- Turning output of a robot joint: links its reducer to the next arm section. Heights are from the coupling face.
- Next section: bore Ø109 in a lip 6 mm high. Twelve M4 × 14 screws already stand in it on Ø98, at 36, 54, 72, 108, 126, 144° and opposite, with 7 mm hexagon heads and washers 8 × 0.8. They are tightened from the side with a 4 mm thick spanner. An M3 locating screw enters radially at 180°, 3.2 mm up. Inside the screws, the face has an unbroken flat ring, Ø84.6 to 89.4, for a seal.
- Reducer: seat at 15 mm, pilot Ø85, twelve M4 threads on Ø77.
- Housing: mouth Ø110.2, starting at 11 mm.
- Sliding seal ring, Ø113 to 115.2, pressed down at 6.8 mm.
- Motor shaft: Ø22, ending at 11.5 mm. Reducer grease must stay in.
- Hollow shaft's hub: Ø26 × 3, starting 2 mm up, with a boss Ø14 × 5 above it and six M2 on Ø20.
- Load: 240 N m in a stop. Splashes reach the screws, and wires run through the middle.
- 4,500 a year.

The screws are already in place, so the flange has to go over their heads. Twelve keyholes with 8.6 mm eyes let the heads through, and a 7° twist brings them over 4.5 mm slots. The washers drop into 0.8 mm recesses. At 4 kN a screw and a friction of 0.15 the face holds 353 N m, against the 240 N m of a stop.

The plate is 6.8 mm thick. Above it a groove 4.7 mm high and Ø86 at its floor admits the spanner. Then the rim widens to Ø109.8 and turns 0.2 mm clear of the housing's mouth, as a first barrier to dirt. A Ø115.6 collar gives the seal ring its whole face to run on.

An O-ring groove, 1.4 wide and 0.73 deep, lies between the reducer screws and the keyholes and shuts water out of the wire way. A 28 × 4 lip seal round the motor shaft keeps the grease in, together with flange sealant on the reducer's seat, where it could otherwise creep out through the screw holes.

All of this is round except the holes, so it is turned from 6061, then milled and anodised.

The part in CadQuery (millimetres):

```python
"""Large output flange."""

from math import cos, hypot, radians, sin, tan
import cadquery as cq

r = 58  # barrel
port_r, neck_r = r - 1, r - 1.7
pilot_r = 54.5  # coupling: the lip's bore
play = 0.05  # radial, of the coupling's pilot
bolt_r = 49
bolt_angles = (36, 54, 72, 108, 126, 144)
bolt_angles = [*bolt_angles, *(a + 180 for a in bolt_angles)]
screw = 4  # thread of the coupling, reducer and carrier screws
washer = (8, 0.8)  # captive on each coupling screw, and sunk flush into the flange
keyhole_d = 8.6
twist = 7  # from the keyhole's eye to the end of its slot
groove_r = 43  # floor of the spanner groove
o_ring_r = 43.5
reducer_r = 55
spline_r = 42.5
spline_bolt_r, spline_bolt_count = 38.5, 12
nose_seal = (28, 4)  # outside, width
LIP_H = 6  # a port's lip centres the flange
PLATE_T = 6.8
GROOVE_TOP = 11.5
SPLINE_SEAT = 15
FLANGE_H = 18
SLIDER_LAND = 1.5  # the output flange's collar stands so far out from the neck, and bears the sliding ring's whole face
O_RING_GROOVE = (1.4, 0.73)  # in the output flange's face, it shuts the keyholes off from the wire way; groove: wide, deep
LOCATOR_Z = 3.2
LOCATOR_L = 8
LEAD_IN = 0.4
RELIEF = 0.1  # radial, of the bore ahead of the reducer's seat
WASHER_PLAY = 0.15  # radial, in its recess
HUB_D, HUB_T, HUB_Z, HUB_BOSS, HUB_BOLT_R = 26, 3, 2, (14, 5), 10
PITCH = {2: 0.4, 3: 0.5}
CLEARANCE = {4: 4.5}
SOCKET_HEAD = {4: (7, 3)}  # head, key
mouth_r = reducer_r + RELIEF
locator_grip = LOCATOR_L - port_r + pilot_r


def polar(r, angle):
    return r * cos(radians(angle)), r * sin(radians(angle))


def chamfered(corners):
    """An outline of (r, z); a corner given as (r, z, c) is broken by c."""
    points = []
    for before, (r, z, *size), after in zip([corners[-1], *corners], corners, [*corners[1:], corners[0]]):
        for other in (before, after) if size else ():
            share = size[0] / hypot(other[0] - r, other[1] - z)
            points.append((r + (other[0] - r) * share, z + (other[1] - z) * share))
        points += [] if size else [(r, z)]
    return points


def turned(corners):
    return cq.Workplane("XZ").polyline(chamfered(corners)).close().revolve(360, (0, 0, 0), (0, 1, 0))


def tap_depths(m, engaged):
    """Depth of thread and of core hole for a screw that goes in so far."""
    return engaged + 1.5 * PITCH[m], engaged + 3.1 * PITCH[m]


def tapped_hole(m, engaged):
    """A blind thread below z = 0, with its core hole and drill point."""
    (thread, drilled), core = tap_depths(m, engaged), (m - PITCH[m]) / 2
    return turned([(0, 0), (m / 2, 0), (m / 2, -thread), (core, -thread), (core, -drilled), (0, -drilled - core * tan(radians(20)))])


def counterbore_d(m):
    return SOCKET_HEAD[m][0] + 0.5


def arc_slot(width, z, height):
    """A slot along the bolt circle, from angle 0 to the twist."""
    h = width / 2
    x, y = polar(bolt_r, twist)
    dx, dy = polar(h, twist + 90)
    return (
        cq.Workplane("XY", origin=(0, 0, z))
        .moveTo(bolt_r + h, 0)
        .threePointArc(polar(bolt_r + h, twist / 2), polar(bolt_r + h, twist))
        .threePointArc((x + dx, y + dy), polar(bolt_r - h, twist))
        .threePointArc(polar(bolt_r - h, twist / 2), (bolt_r - h, 0))
        .threePointArc((bolt_r, -h), (bolt_r + h, 0))
        .close()
        .extrude(height)
    )


# Outside: its rim turns clear of the housing's mouth, as a gap seal ahead of the reducer's lip
collar, rim_r = neck_r + SLIDER_LAND, mouth_r - 0.2
outside = [
    (pilot_r - play, 0, 0.5), (pilot_r - play, LIP_H + 0.1), (collar, LIP_H + 0.1), (collar, PLATE_T), (groove_r, PLATE_T),
    (groove_r, GROOVE_TOP), (rim_r, GROOVE_TOP), (rim_r, FLANGE_H, LEAD_IN),
]

# From the face up: hub recess, hub pilot, lip seal and the circular spline's pilot
seal_r, seal_z, floor = nose_seal[0] / 2, SPLINE_SEAT - nose_seal[1], HUB_Z + HUB_T
inside = [
    (HUB_D / 2 + 0.2, 0, 0.3), (HUB_D / 2 + 0.2, floor), (HUB_BOSS[0] / 2, floor, 0.3), (HUB_BOSS[0] / 2, seal_z), (seal_r, seal_z),
    (seal_r, SPLINE_SEAT, 0.3), (spline_r, SPLINE_SEAT), (spline_r, FLANGE_H, LEAD_IN),
]
flange = turned([*outside, *inside[::-1]])

# O-ring groove
wide, deep = O_RING_GROOVE
flange = flange.cut(cq.Workplane("XY").circle(o_ring_r + wide / 2).circle(o_ring_r - wide / 2).extrude(deep))

# The keyholes with the washers' recesses, and the thread for the locating screw
keyhole = (
    arc_slot(CLEARANCE[screw], 0, PLATE_T)
    .union(cq.Workplane("XY").moveTo(*polar(bolt_r, twist)).circle(keyhole_d / 2).extrude(PLATE_T))
    .union(arc_slot(washer[0] + 2 * WASHER_PLAY, PLATE_T - washer[1], washer[1]))
)
for a in bolt_angles:
    flange = flange.cut(keyhole.rotate((0, 0, 0), (0, 0, 1), a))
flange = flange.cut(
    tapped_hole(3, locator_grip).rotate((0, 0, 0), (0, 1, 0), -90).translate((-pilot_r, 0, LOCATOR_Z))
)

# Screws of the circular spline, sunk into the face
face = cq.Workplane(cq.Plane(origin=(0, 0, 0), xDir=(1, 0, 0), normal=(0, 0, -1)))
flange = (
    flange.copyWorkplane(face)
    .polarArray(spline_bolt_r, 180 / spline_bolt_count, 360, spline_bolt_count)
    .cboreHole(CLEARANCE[screw], counterbore_d(screw), screw + 0.5)
)

# Threads for the hub
hub_thread = tapped_hole(2, 3).rotate((0, 0, 0), (1, 0, 0), 180).translate((HUB_BOLT_R, 0, HUB_Z + HUB_T))
for k in range(6):
    flange = flange.cut(hub_thread.rotate((0, 0, 0), (0, 0, 1), 60 * k))

result = flange
```
